Beside a rotary table's dial stands a fixed ring that splits the dial's divisions. Distances are from the shoulder that it sits against.

- Seat: a 25.96 mm nose, 8.5 mm long, on the dial's axis. The ring can be set to any angle and then held.
- Dial: 55 mm diameter, 120 divisions of two minutes, its edge at 16.3 mm. Readings to 10 seconds are wanted, up to one minute either way from zero.
- It houses a wave washer, 41.6 mm across and 2 mm high at work, and a 42 x 30 x 1 mm shim ring, whose outer face must stand at 15.5 mm. They push back with 75 N.
- Inside, two nuts 24.2 mm over their corners turn with the shaft from 9.5 mm outward.
- The machine's bed may lie 28.5 mm below the axis, as it may for the dial.
- Oil and chips; 1,500 a year.

Ten seconds is a twelfth of a dial division, so the vernier has 13 ticks, with 12 steps covering 11 divisions. Each step is 2.75 degrees, against 3 on the dial. The ticks are vee hairlines 0.15 mm wide, engraved up to the reading edge, which is broken only 0.2 mm so that they meet the dial's ticks cleanly.

The scale ring matches the dial's 55 mm and ends at 16 mm, 0.3 short of it. A 26 mm bore fits the nose and clears the nuts' corners. From 12.5 mm outward it opens to 42.2 mm, a pocket that seats the wave washer and places the shim at 15.5.

The back 8 mm is a 44 mm hub with one M4 set screw, which lets the zero be turned to where it is read. Free-cutting steel suits a part that is all turning and engraving; satin chrome stops rust and glare.

CAD program (FreeCAD, mm):

```python
"""Vernier collar."""

import FreeCAD as App
import Part
from FreeCAD import Vector
from math import cos, degrees, radians, sin

SCALE_BREAK = 0.2
TICK_W, TICK_DEPTH = 0.15, 0.12  # vee hairlines
NOSE_D = 26
DIAL_D, VERNIER_HUB_D, VERNIER_HUB_L, VERNIER_L = 55, 44, 8, 16
VERNIER_TICKS = (13, ((1, 2.5), (6, 4)))
VERNIER_STEP = 2.75
VERNIER_ZERO = -67
WAVE_H = 2
WAVE_SEAT_D = 42.2
DRAG_Z = 14.5
GRUB = 4
VERNIER_GRUB_Z = 4
WAVE_Z = DRAG_Z - WAVE_H


def polar(r, angle):
    return r * cos(radians(angle)), r * sin(radians(angle))


def turned(outline):
    """A body of revolution about Z, from its half section as (diameter, z)."""
    points = [Vector(d / 2, 0, z) for d, z in outline]
    face = Part.Face(Part.makePolygon(points + points[:1]))
    return face.revolve(Vector(0, 0, 0), Vector(0, 0, 1), 360)


def scale_ticks(ticks, diameter, step=None, start=0):
    """A scale's ticks as (corners of the vee in the rim, length)."""
    count, lengths = ticks
    r, half = diameter / 2, degrees(2 * TICK_W / diameter)
    return [([polar(r - TICK_DEPTH, a), polar(r + TICK_DEPTH, a - half), polar(r + TICK_DEPTH, a + half)], max(length for every, length in lengths if k % every == 0))
            for k in range(count) for a in [start + k * (step or 360 / count)]]


def gravings(ticks, z=0, way=1):
    solids = []
    for vee, length in ticks:
        points = [Vector(x, y, z) for x, y in vee]
        face = Part.Face(Part.makePolygon(points + points[:1]))
        solids.append(face.extrude(Vector(0, 0, way * length)))
    return solids


VERNIER_SCALE = scale_ticks(VERNIER_TICKS, DIAL_D, VERNIER_STEP, VERNIER_ZERO - VERNIER_STEP * (VERNIER_TICKS[0] - 1) / 2)
VERNIER_OUTSIDE = [(VERNIER_HUB_D - 1, 0), (VERNIER_HUB_D, 0.5), (VERNIER_HUB_D, VERNIER_HUB_L), (DIAL_D - 1.6, VERNIER_HUB_L), (DIAL_D, VERNIER_HUB_L + 0.8),
                   (DIAL_D, VERNIER_L - SCALE_BREAK), (DIAL_D - 2 * SCALE_BREAK, VERNIER_L)]
WAVE_SEAT = [(WAVE_SEAT_D, VERNIER_L), (WAVE_SEAT_D, WAVE_Z), (NOSE_D, WAVE_Z)]

collar = turned([(NOSE_D, 0), *VERNIER_OUTSIDE, *WAVE_SEAT])
collar = collar.cut(Part.makeCylinder(GRUB / 2, DIAL_D, Vector(0, 0, VERNIER_GRUB_Z), Vector(1, 0, 0)))
collar = collar.cut(gravings(VERNIER_SCALE, VERNIER_L, -1))

result = collar
Part.show(result)
```
